This gear drives a small slew shaft through a slipping clutch, and has to climb over the clutch's ridges when the deck is blocked. Heights in mm from its underside.
- It rides on an acetal dog: a 5 mm sleeve and six ridges, 0.7 high, out to a radius of 4.7. Each ridge spans 44 degrees at its foot and 6 at its crest, between radial edges.
- Driver: a 10-tooth pinion, module 0.5, 20 degrees, shifted out by 0.3 module, 9.5 away. Its teeth reach from -2.0 to 3.2.
- Spring on top: 5.4 inside, 6.8 outside. It should be 7.9 long under a collar at 10.2, where it gives 12.5 N.
- Torque up to 0.07 N m; shaft speed 57 rpm at most.
- Greased, inside a closed gearbox.
- 50,000 a year.

Nylon is the choice here because the gear slides on acetal each time it slips, and unlike plastics wear each other less. Centres of 9.5 mm with a 10-tooth pinion give 28 teeth, shifted in by 0.3 module to match.

The collar and the spring's length leave 10.2 - 7.9 = 2.3 mm for the thickness. When the gear climbs the ridges its top rises to 3.0 mm, still below the end of the pinion's teeth, so the mesh stays whole while it ratchets.

Six pockets in the underside repeat the ridges' ramps. They run 0.5 mm further out, so a ridge never touches the end of its pocket. About 1 mm remains between the pockets and the tooth roots, and 1.6 mm above them. The bore is 5.15 mm, which lets the gear turn and lift on the sleeve. The pockets open downward and into the bore, so a plain core moulds them.

The model, in CadQuery:

```python
"""Clutch gear."""

import math
import cadquery as cq

RUNNING_PLAY = 0.15
MODULE = 0.5
SHIFT, ADDENDUM, DEDENDUM, BACKLASH = 0.3, 0.9, 1.25, 0.08  # in modules; pinions are shifted out, wheels in
CLUTCH_Z = 28
CLUTCH_T = 2.3
DOGS = 6
DOG_H = 0.7
DOG_SLEEVE_D = 5
RIDGE_R, RIDGE_FOOT, RIDGE_CREST = 4.7, 44, 6  # outer radius, and degrees spanned: the ramps rise at 30 degrees half way out


def polar(radius, angle):
    return radius * math.cos(math.radians(angle)), radius * math.sin(math.radians(angle))


def sector(workplane, inner, outer, span):
    return (
        workplane.moveTo(*polar(inner, -span / 2))
        .lineTo(*polar(outer, -span / 2))
        .threePointArc(polar(outer, 0), polar(outer, span / 2))
        .lineTo(*polar(inner, span / 2))
        .threePointArc(polar(inner, 0), polar(inner, -span / 2))
        .close()
    )


def teeth(count, module=MODULE, shift=-SHIFT, form=(ADDENDUM, DEDENDUM, BACKLASH)):
    """An involute gear outline, 20 degrees, with a tooth on +x."""
    pressure, pitch, (addendum, dedendum, backlash) = math.radians(20), module * count / 2, form
    base, tip, root = pitch * math.cos(pressure), pitch + module * (addendum + shift), pitch - module * (dedendum - shift)
    involute = lambda a: math.tan(a) - a
    half = lambda r: math.degrees((math.pi / 2 + 2 * shift * math.tan(pressure) - backlash) / count + involute(pressure) - involute(math.acos(min(base / r, 1))))
    foot = base if base > root + 0.1 * module else root
    middle = 0.6 * foot + 0.4 * tip
    step = 360 / count

    outline = cq.Workplane("XY").moveTo(*polar(root, -half(foot)))
    for k in range(count):
        a = k * step
        if foot > root:
            outline = outline.lineTo(*polar(foot, a - half(foot)))
        outline = (
            outline.threePointArc(polar(middle, a - half(middle)), polar(tip, a - half(tip)))
            .threePointArc(polar(tip, a), polar(tip, a + half(tip)))
            .threePointArc(polar(middle, a + half(middle)), polar(foot, a + half(foot)))
        )
        if foot > root:
            outline = outline.lineTo(*polar(root, a + half(foot)))
        outline = outline.threePointArc(polar(root, a + step / 2), polar(root, a + step - half(foot)))
    return outline.close()


def dog_teeth(reach):
    """Six ridges on z = 0. Their ramps are ruled by radii, so that they bear along their whole length as they ride up."""
    inner = DOG_SLEEVE_D / 2 - 0.5
    foot = sector(cq.Workplane("XY"), inner, reach, RIDGE_FOOT)
    ridge = sector(foot.workplane(offset=DOG_H), inner, reach, RIDGE_CREST).loft(ruled=True)
    return [ridge.rotate((0, 0, 0), (0, 0, 1), k * 360 / DOGS) for k in range(DOGS)]


def make_clutch_gear():
    """Nylon on the acetal dog. Its pockets are open to the bore, and run out past the ends of the ridges."""
    gear = teeth(CLUTCH_Z).moveTo(0, 0).circle((DOG_SLEEVE_D + RUNNING_PLAY) / 2).extrude(CLUTCH_T)
    for ridge in dog_teeth(RIDGE_R + 0.5):
        gear = gear.cut(ridge)
    return gear


result = make_clutch_gear()
```
